- Joins two folding blades to the rotor shaft of a toy quadcopter.
- Datum: rotor axis; heights from the fixed collar under the hub, which it must not touch.
- Shaft: 2.2 mm, ends at 7.2 mm, with a 1.25 mm cross hole at 4.0 mm.
- Blades: eyes with 3.0 mm holes, 2.8 mm thick, 9.8 to 12.6 mm up, centred 7.5 mm each side of the axis. They swing freely through more than 200°.
- Cap: closes the blades in from above at 12.7 mm. It has 2.85 mm sockets, 1.1 mm deep, over the blade centres, and a 1.4 mm screw on the axis.
- Loads: 8.8 mN m; each blade pulls outward with about 15 N at 6,900 rpm.
- The propeller must come off with one screwdriver, without pulling on the shaft's bearings.
- 400,000 a year.

I mould the blade pins in one with the hub in ABS, which saves eight loose pins per aircraft. Each is 2.8 mm thick, so the blade has 0.2 mm of play, and its tip enters the cap by 0.9 mm. The tip has about 0.07 mm to spare all round in its socket, so I count the pin as held at its foot alone. The blade pulls 1.5 mm above the plate and bends it with at most 15 x 1.5 / 2.1 = 11 MPa, about a quarter of the 40 MPa at which ABS yields. The shear is only 15 / 6.2 = 2.4 MPa.

The pins stand on an oval plate, 24 x 9.8 mm and 1.3 mm thick, that ends 0.1 mm below the blades. A 4.4 mm post between them carries the cap at its height and takes its screw.

A stem reaches down round the shaft to 0.4 mm above the collar. Its bore has 0.06 mm of play and slips on by hand. One 1.2 mm screw crosses stem and shaft, carries the torque and stops the hub from lifting off. Its head seats in a shallow 2.5 mm recess. A single side core forms the whole cross hole.

CAD program (FreeCAD, mm):

```python
"""Propeller hub. The rotor axis is z, and the top of the collar under the hub is at z = 36."""

import math
import FreeCAD as App
import Part
from FreeCAD import Vector

GAP = 0.2
PIN_R = 7.5
SMALL = (1.4, 1.1, 1.7, 3.0, 3.2)
TINY = (1.2, 0.95, 1.25, 2.5)
KNURL_D = 2.2
SHAFT_Z = (18, 43.2)
PRESS = 0.04
HUB_SIZE, HUB_Z, ROOT_Z, ROOT_GAP, HUB_TOP, STEM_D, STEM_Z, PIN_D = (12, 4.9), 44.4, (45.8, 48.6), 0.1, 51, 5.6, 36.4, 2.8
HUB_SCREW_AT, HUB_PLAY = (2.2, 0, 40), 0.06  # the hub slips on, and a screw goes across it and the shaft


def tan(a):
    return math.tan(math.radians(a))


def post(d, root, tip, draft=0.6):
    """A round post or core pin along z, d across at its tip."""
    height = abs(tip - root)
    base = Vector(0, 0, min(root, tip))
    if not draft:
        return Part.makeCylinder(d / 2, height, base)
    radii = (d / 2 + height * tan(draft), d / 2)[::1 if tip > root else -1]
    return Part.makeCone(*radii, height, base)


HUB_SCREW = App.Placement(Vector(*HUB_SCREW_AT), App.Rotation(Vector(0, 1, 0), 90))


def shaft_bore(d, mouth, end, play=-0.8 * PRESS):
    """A bore with its lead-in; a press fit on a knurl, unless it is given play."""
    r = (d + play) / 2
    lead_in = Part.makeCone(r + 0.25, r, 0.3, Vector(0, 0, mouth))
    return lead_in.fuse(Part.makeCylinder(r, end - mouth - 0.3, Vector(0, 0, mouth + 0.3)))


def hub_screw_hole():
    hole = post(TINY[3], 2, 0).fuse(post(TINY[1], 0, -HUB_SCREW_AT[0] - STEM_D / 2 - GAP, 0))
    return hole.transformed(HUB_SCREW.toMatrix())


ellipse = Part.Ellipse(Vector(0, 0, HUB_Z), *HUB_SIZE)
plate = Part.Face(Part.Wire(ellipse.toShape())).extrude(Vector(0, 0, ROOT_Z[0] - ROOT_GAP - HUB_Z))
parts = [post(STEM_D, HUB_Z, STEM_Z), post(4.4, HUB_Z, ROOT_Z[1] + ROOT_GAP)]
for x in (PIN_R, -PIN_R):
    shoulder = ROOT_Z[1] + 0.7
    pin = Part.makeCone(PIN_D / 2, PIN_D / 2 - 0.05, shoulder - HUB_Z, Vector(x, 0, HUB_Z))
    parts.append(pin.fuse(Part.makeCone(PIN_D / 2 - 0.05, PIN_D / 2 - 0.35, 0.3, Vector(x, 0, shoulder))))
hub = plate.multiFuse(parts).removeSplitter()
for tool in (shaft_bore(KNURL_D, STEM_Z, SHAFT_Z[1], HUB_PLAY), hub_screw_hole(), post(SMALL[1], HUB_TOP, HUB_Z, 0)):
    hub = hub.cut(tool)

result = hub.removeSplitter()
Part.show(result)
```
